This part carries a forklift's steered drive unit, which hangs below it on a slewing bearing. Datum: the steering axis.

- **Chassis:** two walls, 25 thick, inner faces 215 left and right. Each has three M12 threads in its top edge, 227.5 out: 210 and 40 ahead, 130 behind.
- **Bearing, below:** outside 320; eight M10 on a 292 circle, the first at 22.5°; two 10 mm dowels, 146 left and right.
- **Traction motor:** its 195 flange is lowered through the middle at assembly.
- **Steering servo, above:** 189 ahead; spigot 55, four M8 in a 72 square.
- **Angle encoder, above:** 189 out, 45° left of ahead; spigot 36, two M5 36 either side of it, square to the line from the datum.
- **Gear guard, below:** four M6, 110 out and 235 ahead, 150 out and 148 behind.

The servo's and the encoder's pinions mesh with a gear on the bearing, so both 189s matter. The wheel pushes up with 10.6 kN.

The wheel pushes the plate up off the walls, so the six M12 screws hold the truck's tail: 1.8 kN each on average, and 2.4 kN each at the rear pair, since the wheel stands 40 mm behind the screws' middle. That is little for M12. At the bearing's edge, 67.5 mm from the screws, 5.3 kN a side bends a section 413 wide and 20 thick to about 13 MPa. Mild steel is enough, and 20 mm also gives the M8 threads their depth.

The outline, 488 x 413, is laser cut, and the screw holes are drilled and tapped in a jig. The middle opening is 206, which clears the motor's flange by 5.5 all round.

The gears' centre distance depends on four features: the two spigot seats and the two dowel seats. They are milled in one set-up. One dowel gets a close 10.03 hole. The other gets a slot 3 mm longer that points at the first, so it stops rotation but takes up the scatter between the dowels. The plate is zinc plated with these seats masked.

CAD program (FreeCAD, mm):

```python
"""Drive plate. The slot points at the other dowel, and so takes up the scatter of their distance.

The steering axis is at x 0, y 1950; x runs to the left, y to the rear, and z up from the plate's underside.
"""

import math
import FreeCAD as App
import Part
from FreeCAD import Vector

SIDES = (-1, 1)  # right, left
PLATE = 20
THICK = 25
BAY_X = 215
BAY_FRONT = 1700
BAY_REAR = 2125
STEER_Y = 1950
MODULE = 3
RING_TEETH = 108
PINION_TEETH = 18
MESH = MODULE * (RING_TEETH + PINION_TEETH) / 2
RING_BORE = 200
OUTER_PCD = 292
SERVO_HOLE = 36
ENCODER_ANGLE = -45
ENCODER_EAR = 36
DRIVE_BOLT_Y = (1740, 1910, 2080)
SERVO_PILOT = 55
ENCODER_PILOT = 36
DOWEL_SEAT, DOWEL_SLOT = 10.03, 3  # the dowels are tight in the bearing; the plate has a hole for one and, so much longer, a slot for the other
GUARD_POSTS = [(110, 1715), (150, 2098)]
CLEAR = {3: 3.4, 4: 4.5, 5: 5.5, 6: 6.6, 8: 9, 10: 11, 12: 13.5, 16: 17.5, 20: 22}


def span(x0, x1, y0, y1, radius, height):
    plate = Part.makeBox(x1 - x0, y1 - y0, height, Vector(x0, y0, 0))
    upright = [e for e in plate.Edges if e.BoundBox.ZLength > height / 2]
    return plate.makeFillet(radius, upright)


def holes(d, places):
    """Through holes along z."""
    return [Part.makeCylinder(d / 2, PLATE + 2, Vector(p[0], p[1], -1)) for p in places]


def circle_of(pcd, count, first=0):
    turns = [math.radians(first + k * 360 / count) for k in range(count)]
    return [(pcd / 2 * math.cos(a), pcd / 2 * math.sin(a)) for a in turns]


def corners(width, length):
    return [(s * width / 2, k * length / 2) for s in SIDES for k in SIDES]


DRIVE_SCREWS = [(s * (BAY_X + THICK / 2), y) for s in SIDES for y in DRIVE_BOLT_Y]
DOWELS = [(s * OUTER_PCD / 2, STEER_Y) for s in SIDES]
ENCODER_AT = App.Placement(Vector(0, STEER_Y, 0), App.Rotation(Vector(0, 0, 1), ENCODER_ANGLE)) * App.Placement(
    Vector(MESH, 0, 0), App.Rotation()
)
GUARD_SCREWS = [(s * x, y) for s in SIDES for x, y in GUARD_POSTS]


def dowel_slot():
    x, y = DOWELS[1]
    r = DOWEL_SEAT / 2
    x0, x1 = x - DOWEL_SLOT / 2, x + DOWEL_SLOT / 2
    a, b, c, d = Vector(x0, y - r, 0), Vector(x1, y - r, 0), Vector(x1, y + r, 0), Vector(x0, y + r, 0)
    edges = [
        Part.LineSegment(a, b).toShape(),
        Part.Arc(b, Vector(x1 + r, y, 0), c).toShape(),
        Part.LineSegment(c, d).toShape(),
        Part.Arc(d, Vector(x0 - r, y, 0), a).toShape(),
    ]
    return Part.Face(Part.Wire(edges))


def drive_plate_blank():
    x = BAY_X + THICK + 4
    plate = span(-x, x, BAY_FRONT + 2, BAY_REAR - 10, 15, PLATE)
    cuts = holes(RING_BORE + 6, [(0, STEER_Y)])
    cuts += holes(CLEAR[10], [(x, STEER_Y + y) for x, y in circle_of(OUTER_PCD, 8, 22.5)])
    cuts += holes(CLEAR[12], DRIVE_SCREWS)
    cuts += holes(SERVO_PILOT, [(0, STEER_Y - MESH)])
    cuts += holes(8, [(x, STEER_Y - MESH + y) for x, y in corners(2 * SERVO_HOLE, 2 * SERVO_HOLE)])
    cuts += holes(ENCODER_PILOT, [ENCODER_AT.Base])
    cuts += holes(5, [ENCODER_AT.multVec(Vector(0, k * ENCODER_EAR, 0)) for k in SIDES])
    cuts += holes(6, GUARD_SCREWS)
    return plate.cut(cuts)


part = drive_plate_blank()
part = part.cut(holes(DOWEL_SEAT, DOWELS[:1]))
part = part.cut(dowel_slot().extrude(Vector(0, 0, PLATE)))

result = part
Part.show(result)
```
